A chain runs inside a closed steel box beside a vehicle's wheels. Fitters reach it through round 130 mm hand holes to lay, join and grease it. Each hole needs a lid that keeps plastic dust out and thrown grease in.

The wall is flat, painted and 12 mm thick. It has three M6 threads on a 150 mm circle round the hole, the first straight above its centre. A bearing housing's flange begins 105 mm from that centre.

The lid carries no load and no pressure. It comes off at each greasing, in a narrow space, so it should be light and impossible to fit wrongly. We use 160 a year.

With no load to carry, the lid only has to stay flat between its screws. A plain 3 mm disc of S235 does that and weighs about half a kilogram.

At 170 mm across it laps the wall by 20 mm all round. The 6.6 mm screw holes sit in the middle of that lap, and 20 mm stay free to the bearing housing.

Three holes at equal angles let it go on in any of three positions and either way round, so it can't be fitted wrongly.

It is laser-cut and zinc plated. Plating suits a part that is taken off often, where paint would chip round the screws. There is no gasket: the wide flat lap holds back dust and grease splashes, and nothing here has to be tight against liquid.

The part in OpenSCAD (millimetres):

```openscad
// Hand cover.

$fn = 192;

CLEAR_M6 = 6.6;  // clearance hole, ISO 273 medium
HAND_HOLE_D = 130;
HAND_COVER_D = 170;
HAND_COVER_T = 3;
HAND_COVER_SCREWS = 3;
HAND_COVER_SCREW_R = (HAND_HOLE_D + HAND_COVER_D) / 4;
eps = 0.01;

module cover() {
    difference() {
        cylinder(d = HAND_COVER_D, h = HAND_COVER_T);
        for (k = [0 : HAND_COVER_SCREWS - 1])
            rotate([0, 0, 90 + 360 * k / HAND_COVER_SCREWS])
                translate([HAND_COVER_SCREW_R, 0, -eps])
                    cylinder(d = CLEAR_M6, h = HAND_COVER_T + 2 * eps);
    }
}

cover();
```
